A link must keep the two shells of a grapple in step. It joins a pin on one shell to a pin on the other, 553.2 mm apart, both 50 mm in diameter.

Each pin is held by plates standing 82 mm apart; leave 1 mm of play on each side. Each eye takes a pressed bush, 58 mm outside and 72 long, with a 4 mm dirt seal of 58 at both mouths. The lower eye is greased through its pin, the upper one needs its own M10x1 nipple.

When one shell is blocked, the link sees 450 kN in tension or 340 kN in compression. With the shells shut, a 60 mm pivot pin stands beside it: its centre is 54 mm off the line between the eyes, 58 mm along from the upper one. Dusty, wet, knocked by stones. 150 a year.

The eyes must be 80 mm wide, so the simplest link is one solid piece of that thickness. It is flame-cut from wear steel 450 HB plate; at 150 a year that beats a forging die.

The pivot pin leaves 54 − 30 = 24 mm beside the centre line. A straight bar as broad as its eyes would hit it, so the bar narrows to a 30 mm neck through 60 mm radii. The neck sees 450,000 / (30 × 80) = 188 MPa. In compression it would buckle at about 1,200 kN, against 340.

Each eye is rounded at 40 mm about a point 3 mm outside the pin's centre. That puts 14 mm of steel behind the bush and 11 at the sides, where the stress is about 256 MPa.

The bores of 58 run straight through for bush and seals, with chamfered mouths. The nipple's hole enters the upper eye's end, 20 degrees off the axis.

The part in CadQuery (millimetres):

```python
"""Link bar. One solid bar, as wide as its eyes; the lower eye lies at the origin"""

from math import asin, atan2, cos, degrees, dist, hypot, radians, sin
import cadquery as cq

PIVOT_X = 285
LEAD_IN = 1
LINK_HIGH = (-19, 77)  # on the left shell
LINK_LOW = (-20, -78)  # on the right shell
PIN_SEAT = 58
EYE_WIDTH = 80
LINK_NECK, LINK_BLEND_R = 30, 60
LINK_EYE_R, LINK_CROWN, LINK_NIPPLE_ANGLE = 40, 3, -20  # each eye's rim is set outward by the crown


def polar(r, angle, centre=(0, 0)):
    return centre[0] + r * cos(radians(angle)), centre[1] + r * sin(radians(angle))


def span(right, left):
    """The distance between a pin of the right shell and one of the left."""
    return dist((PIVOT_X + right[0], right[1]), (-PIVOT_X - left[0], left[1]))


LINK_LENGTH = span(LINK_LOW, LINK_HIGH)


def seat(width):
    """The bore of an eye: it takes the bush, and a seal in each mouth."""
    r = PIN_SEAT / 2
    return (
        cq.Workplane("XZ")
        .polyline([(0, 0), (r + LEAD_IN, 0), (r, LEAD_IN), (r, width - LEAD_IN), (r + LEAD_IN, width), (0, width)])
        .close()
        .revolve(360, (0, 0), (0, 1))
    )


rise = LINK_NECK / 2 + LINK_BLEND_R
run = ((LINK_EYE_R + LINK_BLEND_R) ** 2 - rise**2) ** 0.5 + 5
low, high = -LINK_CROWN, LINK_LENGTH + LINK_CROWN

# the short flat between eye and blend: its slope, and its ends measured from the eye's centre
slope = degrees(asin((LINK_EYE_R + LINK_BLEND_R) / hypot(run, rise)) - atan2(rise, run))
eye_x, eye_y = polar(LINK_EYE_R, 90 - slope)
blend_x, blend_y = polar(LINK_BLEND_R, -90 - slope, (run, rise))

bar = (
    cq.Workplane("XY")
    .moveTo(low + eye_x, -eye_y)
    .lineTo(low + blend_x, -blend_y)
    .tangentArcPoint((low + run, -LINK_NECK / 2), relative=False)
    .lineTo(high - run, -LINK_NECK / 2)
    .tangentArcPoint((high - blend_x, -blend_y), relative=False)
    .lineTo(high - eye_x, -eye_y)
    .threePointArc((high + LINK_EYE_R, 0), (high - eye_x, eye_y))
    .lineTo(high - blend_x, blend_y)
    .tangentArcPoint((high - run, LINK_NECK / 2), relative=False)
    .lineTo(low + run, LINK_NECK / 2)
    .tangentArcPoint((low + blend_x, blend_y), relative=False)
    .lineTo(low + eye_x, eye_y)
    .threePointArc((low - LINK_EYE_R, 0), (low + eye_x, -eye_y))
    .close()
    .extrude(EYE_WIDTH)
)
for x in (0, LINK_LENGTH):
    bar = bar.cut(seat(EYE_WIDTH).translate((x, 0, 0)))

nipple = cq.Plane(
    origin=(*polar(LINK_EYE_R, LINK_NIPPLE_ANGLE, (high, 0)), EYE_WIDTH / 2),
    xDir=(0, 0, 1),
    normal=(*polar(1, LINK_NIPPLE_ANGLE), 0),
)
bar = bar.cut(cq.Workplane(nipple).circle(10 / 2).extrude(-LINK_EYE_R / 2))  # M10x1

result = bar
```
